Our 140 kg breaker is carried by two frames of flat steel, bolted to the side walls of its tank. I need the piece on the wall that takes each bolt.

The wall is stainless 304, 3.42 mm thick, painted after welding, and must stay gas-tight. The frame's strip is 22 wide and 4.76 thick. It lies square to the wall, and its M10 × 20 bolt runs parallel to the wall, with its axis 23 mm out. Under the head is a spring washer 2.2 thick.

If only two opposite corners are lifted, the worst place sees 2.6 kN in the plane of the strip, 61° from the wall's normal, with a factor of two for jolts. It stands outdoors for life. We need 12,000 a year.

The wall must not be pierced, so the boss is welded on its outside and holds the thread itself. It is turned from 304, which welds to the wall without a change of metal.

The body is 25 mm thick and ends 36 mm from the wall, which leaves 8 mm of metal beyond the M10 thread. It stands on a pad 4.76 thick, so the body itself is 31.24 long. Its foot flares to 29 where it is welded to the pad. A flat milled 11 mm from the axis seats the strip.

The hole is drilled from that flat, 20 deep, and stays blind: with the drill's point it stops about 1 mm short of the far side. It is tapped 16 deep, which leaves room for the tap's lead. The bolt enters 20 − 4.76 − 2.2 = 13 mm, so it cannot bottom.

Across the boss the load is 2.6 kN × sin 61° = 2.3 kN. At 23 mm that bends the wall with 52 N m. The boss's foot, on top of the pad, is only 18 mm from the bolt and sees 41 N m. On a 25 mm section this gives about 27 N/mm², which is low for 304.

The wall is the weak place. Round a bare foot of radius r = 14.5, the 52 N m would bend the 3.42 mm sheet to 3M/(πrt²) = 290 N/mm², and 304 yields at about 210. So the boss is welded on a pad of 304, 4.76 thick, 40 wide and 80 long in the plane of the strip, and the pad is welded to the wall all round. That acts like a foot of r = 28 or so, and brings the wall to about 150 N/mm². The pad itself, bent by 41 N m round the boss's foot, sees about 120 N/mm² even without the wall's help. The rest of the load, 2.6 kN × cos 61° = 1.3 kN, pulls straight on the wall; the stiffening angle welded inside it, level with the worst bolt, takes that. The frame's designer is asked to end the strip 9 mm from the wall, not 6 as now, so that it clears the boss's weld on the pad. Half of the pads cover a butt weld of the wall, 13 to 18 mm from the boss's axis; it is ground flush and tested for leaks first.

The part in CadQuery (millimetres), the boss and its pad as welded together:

```python
"""Frame boss."""

import cadquery as cq

TANK_W = 470
SIDE_X = TANK_W / 2
FRAME_BOLT_X = 258
BOSS_D, BOSS_L, BOSS_FLAT, BOSS_TAPPED, BOSS_FLARE = 25, 36, 11, 20, 2  # the hole is drilled 20 deep, and tapped 16 deep
PAD_W, PAD_L, PAD_T = 40, 80, 4.76  # spreads the load over the wall, z = 0, from which BOSS_L counts too


def flared_foot(d):
    """The profile with which a welded boss blends into its pad."""
    return [(d / 2 + BOSS_FLARE, PAD_T), (d / 2 + BOSS_FLARE, PAD_T + 0.5), (d / 2, PAD_T + BOSS_FLARE + 0.5)]


boss = (
    cq.Workplane("XZ")
    .polyline([(0, PAD_T), *flared_foot(BOSS_D), (BOSS_D / 2, BOSS_L - 1), (BOSS_D / 2 - 1, BOSS_L), (0, BOSS_L)])
    .close()
    .revolve(360, (0, 0), (0, 1))
)
boss = boss.cut(
    cq.Workplane("XY", origin=(BOSS_FLAT, 0, 0)).box(10, BOSS_D, BOSS_L, centered=(False, True, False))
)
boss = boss.cut(
    cq.Workplane("YZ", origin=(BOSS_FLAT, 0, FRAME_BOLT_X - SIDE_X)).circle(10 / 2).extrude(-BOSS_TAPPED)
)
boss = boss.union(
    cq.Workplane("XY").box(PAD_W, PAD_L, PAD_T, centered=(True, True, False))  # its length lies in the plane of the strip
)

result = boss
```
